One of two side members that carry a calf cuff below a powered knee hinge. Datum: knee axis, and the hinge's mounting face, outward positive.

A steel bar, 16 × 4 mm, centred 6.4 mm outward, reaches from the hinge to 95 mm below the axis. Above 35 mm down it widens to 24 × 5 mm, and your top end stops against that shoulder. From there your part slides down by 15 mm. The sliding is set by a 30 mm dial at 75 mm down, whose bush is 8 mm outside and whose inner face turns 10.3 mm outward. That face is 27.6 mm across, and the dial widens from it to 30 mm over 5 mm. An O-ring in it, 19 mm outside, rubs on your seat and holds the setting. The wearer should see the sliding from outside.

A cover closes the inner side down to 97 mm. Its face meets yours 4.35 mm outward, with M2 screws at 39 mm down, 10.4 mm to either side.

The cuff pivots 120 mm down on an M4 shoulder screw, against a face at -9.3 mm. A 3 mm pin, 9 mm from that pivot, stands 2.4 mm into you and must stop the cuff at 15 degrees each way. The cuff pushes with 42 N, fore and aft.

The bar runs outside the knee while the cuff sits close to the calf, so the strut cranks inward by 11 mm between 89 and 116 mm down. I mill it from 6061, 28 mm wide and 9.4 mm thick. The bar's channel is open toward the cover, so a cutter reaches all of it.

The channel is 16.1 mm wide and leaves a rail of about 6 mm on each side. At the dial the cuff's moment is 42 × 45 = 1,890 N mm. The rails, 22 mm apart, take it as 86 N each, only about 2.5 MPa. The outer wall is 2.65 mm thick, or 1.65 mm under the dial, where a 1 mm recess sets the dial's seat. At the channel's foot, where the crank has begun, it thins to 1.7 mm.

A 4.5 mm slot above the dial shows the bar's teeth moving past. At the foot are a tapped M4 hole for the pivot and a curved slot, 3.2 mm wide and 2.6 mm deep, whose ends stop the pin. The outer edges of the sides and the foot are rounded by 2 mm against snagging. The top end is cut off square and would still snag, so its outer edges are broken by 0.5 mm, clear of the bar's shoulder. I ask the cover's designer for the same 0.5 mm on its top end, or its corners would stand out beside mine.

The part in build123d (millimetres):

```python
"""Strut."""

import functools
import math
from build123d import *

DIAL_DROP = 75
SWIVEL_DROP, SWIVEL_SWING = 120, 15
SPOTS = {2: (0.4, 2.2, 4.5), 2.5: (0.45, 2.7, 5.6), 3: (0.5, 3.4, 6.7), 4: (0.7, 4.5, 9)}  # ISO metric: pitch, clearance hole, ISO 10642 countersink
POINT = 140  # drill point
PLAY = 0.05


def polar(radius, angle, about=(0, 0)):
    return about[0] + radius * math.cos(math.radians(angle)), about[1] + radius * math.sin(math.radians(angle))


GROOVE = (1.9, 3.9)
TONGUE_T = 5
STRUT_MID = GROOVE[1] + TONGUE_T / 2
STRUT_W, STRUT_T, STRUT_TOP, STRUT_ROUND, STRUT_BREAK = 28, 9.4, -35, 2, 0.5
CRANK, CRANK_FROM, CRANK_TO = 11, -89, -116
STRUT_IN, STRUT_OUT = STRUT_MID - STRUT_T / 2, STRUT_MID + STRUT_T / 2
OUTER_SLOT = (4.5, -43.5, -64)
BAR_W, BAR_T, BAR_END, COVER_END = 16, 4, -95, -97
COVER_SPLIT, CHANNEL_FLOOR = STRUT_MID - BAR_T / 2 - PLAY, STRUT_MID + BAR_T / 2 + PLAY
COVER_SCREWS = [(10.4, -39), (-10.4, -39)]  # M2, one in each rail
DIAL_D = 30
DIAL_SEAT = 10.1
DIAL_BUSH = (6, 8, 1.5)  # the strut dial's plain bearing
BOSS_FACE = STRUT_IN - CRANK
STOP_PIN = (3, 8)
STOP_PIN_AT = 9
STOP_DEEP = 2.6


def outline(corners, plane=Plane.XY):
    """A face through corners (x, y), or (x, y, radius) where one is rounded; (x, y, None) is a point on an arc between its neighbours."""
    edges, marks = [], []
    for k, corner in enumerate(corners):
        p = Vector(*corner[:2])
        if len(corner) < 3 or not corner[2]:
            marks.append((p, len(corner) > 2 and corner[2] is None))
            continue
        a, b = ((Vector(*corners[(k + step) % len(corners)][:2]) - p).normalized() for step in (-1, 1))
        half = math.acos(a.dot(b)) / 2
        marks += [(p + a * (corner[2] / math.tan(half)), False), (p + (a + b).normalized() * (corner[2] / math.sin(half) - corner[2]), True), (p + b * (corner[2] / math.tan(half)), False)]
    for k, (p, on_arc) in enumerate(marks):
        q, next_on_arc = marks[(k + 1) % len(marks)]
        if on_arc:
            edges.append(Edge.make_three_point_arc(marks[k - 1][0], p, q))
        elif not next_on_arc and (q - p).length > 1e-6:
            edges.append(Edge.make_line(p, q))
    face = Face(Wire(edges))
    return plane * (face if face.normal_at().Z > 0 else -face)


def level(z):
    return Plane.XY.offset(z)


def turned(profile):
    return Solid.revolve(outline(profile, Plane.XZ), 360, Axis.Z)


def bored(*steps, point=POINT, lead=0):
    """The room that stepped holes take, from z = 0 down: (diameter, depth) each, the last ending in the drill's point."""
    corners, z = [(0, 0)], 0
    for d, depth in steps:
        corners += [(d / 2, -z), (d / 2, -depth)]
        z = depth
    corners[1:2] = [(steps[0][0] / 2 + lead, 0), (steps[0][0] / 2, -lead)]
    return turned(corners + [(0, -z - steps[-1][0] / 2 / math.tan(math.radians(point / 2)))])


def tapped(d, depth, point=POINT):
    """A blind tapped hole, drilled 1.5 pitches deeper than its thread."""
    pitch = SPOTS[d][0]
    return bored((d, depth), (d - pitch, depth + 1.5 * pitch + 0.05), point=point)


def facing(points, z, up=True):
    """Places on the level z, for holes that start there and go down (or up)."""
    return [Location((*p, z), (0 if up else 180, 0, 0)) for p in points]


def run_length(step):
    return step[0] * abs(math.radians(step[1])) if step[1] else step[0]


def walk(path, s, offset=0):
    """The place and heading at s along a path, offset to its left."""
    x, y, heading = path[0]
    for k, (size, angle) in enumerate(path[1:], 2):
        length = run_length((size, angle))
        part = s if k == len(path) else min(s, length)
        if angle:
            way = math.copysign(90, angle)
            centre = polar(size, heading + way, (x, y))
            heading += angle * part / length
            x, y = polar(size, heading - way, centre)
        else:
            x, y = polar(part, heading, (x, y))
        s -= part
    return (*polar(offset, heading + 90, (x, y)), heading)


def strip(path, right, left, plane=Plane.XY):
    """The edge view of a strip that lies between two offsets of a path."""
    stations, s = [(0,)], 0
    for step in path[1:]:
        stations += [(s + run_length(step) / 2, None)] * bool(step[1]) + [(s := s + run_length(step),)]
    return outline([(*walk(path, s, offset)[:2], *arc) for offset, way in ((right, 1), (left, -1)) for s, *arc in stations[::way]], plane)


def strut_outline():
    foot = -SWIVEL_DROP - STRUT_W / 2 - 0.5
    return outline([(-STRUT_W / 2, 0), (-STRUT_W / 2, foot, 12), (STRUT_W / 2, foot, 12), (STRUT_W / 2, 0)])


@functools.cache
def strut_body():
    """The whole cranked strut, before it is split into channel and cover."""
    run = CRANK_FROM - CRANK_TO
    radius, angle = (run ** 2 + CRANK ** 2) / (4 * CRANK), 2 * math.degrees(math.atan2(CRANK, run))
    path = ((STRUT_TOP + 5, STRUT_MID, 180), (STRUT_TOP + 5 - CRANK_FROM, 0), (radius, angle), (radius, -angle), (25, 0))
    with BuildPart() as body:
        extrude(strip(path, -STRUT_T / 2, STRUT_T / 2, Plane.YZ), STRUT_W, both=True)
        extrude(strut_outline(), 20, both=True, mode=Mode.INTERSECT)
        fillet([e for e in body.edges() if any(abs(f.normal_at().Z) > 0.5 for f in body.faces() if e in f.edges()) and any(abs(f.normal_at().Z) < 0.01 for f in body.faces() if e in f.edges())
                and e.center().Y < STRUT_TOP], STRUT_ROUND)
        split(bisect_by=Plane((0, STRUT_TOP, 0), z_dir=(0, -1, 0)))
        chamfer(body.faces().sort_by(Axis.Y)[-1].edges(), STRUT_BREAK)  # the top end's outer edges, against snagging
    return body.part


def cover_room():
    return Solid.make_box(40, 70, 20, Plane((-20, COVER_END, COVER_SPLIT - 20)))


def slot(width, top, bottom, z):
    return outline([(-width / 2, top, width / 2), (-width / 2, bottom, width / 2), (width / 2, bottom, width / 2), (width / 2, top, width / 2)], level(z))


def stop_slot():
    """The way of the cuff boss's stop pin, in the strut's foot."""
    with BuildSketch(level(BOSS_FACE)) as way:
        SlotArc(Edge.make_three_point_arc(*(polar(STOP_PIN_AT, a * (SWIVEL_SWING - 0.5), (0, -SWIVEL_DROP)) for a in (-1, 0, 1))), STOP_PIN[0] + 0.2)
    return way.sketch


half = BAR_W / 2 + PLAY
channel = [(half + 1.8, STRUT_TOP + 1), (half, STRUT_TOP - 0.8), (half, BAR_END - 0.5, 1.6)]
with BuildPart() as strut:
    add(strut_body())
    add(cover_room(), mode=Mode.SUBTRACT)
    extrude(outline(channel + [(-x, *rest) for x, *rest in channel[::-1]], level(CHANNEL_FLOOR)), -5, mode=Mode.SUBTRACT)
    extrude(slot(*OUTER_SLOT, STRUT_OUT), -5, mode=Mode.SUBTRACT)
    with Locations((0, -DIAL_DROP, STRUT_OUT)):
        add(bored((DIAL_D - 0.6, STRUT_OUT - DIAL_SEAT), (DIAL_BUSH[1], 4)), mode=Mode.SUBTRACT)
    with Locations(*facing(COVER_SCREWS, COVER_SPLIT, up=False)):
        add(tapped(2, 4.3), mode=Mode.SUBTRACT)
    with Locations(*facing([(0, -SWIVEL_DROP)], STRUT_IN - CRANK, up=False)):
        add(tapped(4, 6.2), mode=Mode.SUBTRACT)
    extrude(stop_slot(), STOP_DEEP, dir=(0, 0, 1), mode=Mode.SUBTRACT)

result = strut.part
```
